- Keeps neighbouring disks of a hard disk pack apart and passes the clamping force from one to the next.
- The disks are aluminium, 1.9 mm thick, with a 100 mm bore, and their middles must lie 10 mm apart.
- It slips over an aluminium hub 99.9 mm across.
- The heads' arms reach in between the disks as far as radius 55.5 mm.
- Clamping force: 0.7 to 1.7 kN along the axis. That force depends on the height of the whole stack, in which six of these rings add up.
- It turns at 3,600 r/min in sealed, clean air, where a loose burr would wreck a head.
- 24,000 a year, six to a drive.

Height is the dimension that matters: 10 - 1.9 = 8.1 mm. Six rings add their errors, and the clamp's force follows the sum, so each is held to ±0.03 mm.

The bore is 100 mm, like the disks', and slides over the hub with 0.1 mm of play. The outside is 106 mm, which leaves 2.5 mm to the nearest reach of the arms.

That makes a wall of 3 mm. With 0.5 mm chamfers on all four edges, a band 2 mm wide bears on each disk, about 650 mm². At 1.7 kN the pressure is 2.6 MPa, so strength doesn't decide the material. Heat does: 6061-T6 expands like the disks and hub, and the faces don't creep on each other as the drive warms up.

The ring is turned, a plain section with no holes. The chamfers take off the burrs and keep sharp edges away from the disk's coating.

The part in CadQuery (millimetres):

```python
"""Spacer ring."""

import cadquery as cq

DISK_BORE = 100
DISK_T = 1.9
DISK_PITCH = 10
RING_D = 106

outer = RING_D
bore = DISK_BORE
length = DISK_PITCH - DISK_T
edge = 0.5

result = (
    cq.Workplane("XY")
    .circle(outer / 2)
    .circle(bore / 2)
    .extrude(length)
    .faces("<Z or >Z")
    .edges()
    .chamfer(edge)
)
```
